This beam joins a drone's centre frame to a fork that carries two rotors, and the drives' leads and cooling air run inside it. Measured from the aircraft's centre, a split clamp of 30 mm bore holds it from 88 to 132 mm, with a 3.9 mm peg from above and another from below at 110 mm; the fork's 30.1 mm socket takes it from 334.4 mm to a floor at 374.4 mm, glued in, with a 3.2 mm blind rivet from above at 348.4 mm. At worst both rotors pull up with 100 N at 700 mm, or one alone with 50 N, 290 mm to one side; it works outdoors in spray, and 10,000 are made a year.

Clamp and socket ask for a round 30 mm beam, and the leads and air for a hollow one. That is a stock tube, sawn to 290 mm, drilled in a jig and anodised.

At the clamp's outer face the moment is 100 N x 568 mm = 56.8 N m. With a 1 mm wall the section modulus is 639 mm³, so the stress is 89 MPa. The peg holes are the weak spot, as they lie in the top and bottom fibres: with a local factor of three, about 267 MPa. 7075-T6 yields near 500 MPa, so 1 mm is enough.

One rotor alone twists the tube with 14.5 N m. If the clamp's grip gave nothing, the two pegs would take 500 N each, or 125 MPa on the edges of their 4 mm holes.

The inner end stands 3.6 mm past the clamp, so the clamp bears over its full length. The rivet hole is 3.3 mm, through the upper wall only.

CAD program (build123d, mm):

```python
"""Inner tube, outward along x with z up; x = 0 is its inner end, 84.4 mm from the aircraft's centre."""

import math
from build123d import *

def sin(degrees):
    return math.sin(math.radians(degrees))


def cos(degrees):
    return math.cos(math.radians(degrees))


RIVET_HOLE = 3.3
DIAGONAL = 1515
OUTER_REACH = 424
ROTOR_SIDE = DIAGONAL / 2 * sin(22.5)
SPREAD = math.degrees(math.asin(ROTOR_SIDE / OUTER_REACH))
FORK_R = DIAGONAL / 2 * cos(22.5) - OUTER_REACH * cos(SPREAD)
INNER_D = 30
INNER_L = 290
TUBE_WALL = 1
STEM_SEAT = 16
STEM_RIVET = 42
INNER_START = FORK_R - STEM_SEAT - INNER_L
CLAMP_R = 110
PEG_D = 4
INNER_HOLES = [(CLAMP_R - INNER_START, 1, PEG_D), (CLAMP_R - INNER_START, -1, PEG_D), (INNER_L + STEM_SEAT - STEM_RIVET, 1, RIVET_HOLE)]
d = INNER_D
length = INNER_L
holes = INNER_HOLES

with BuildPart() as part:
    with BuildSketch(Plane.YZ):
        Circle(d / 2)
        Circle(d / 2 - TUBE_WALL, mode=Mode.SUBTRACT)
    extrude(amount=length)
    for x, side, hole in holes:
        with Locations((x, 0, side * d / 2)):
            Cylinder(hole / 2, d / 2, mode=Mode.SUBTRACT)

result = part.part
```
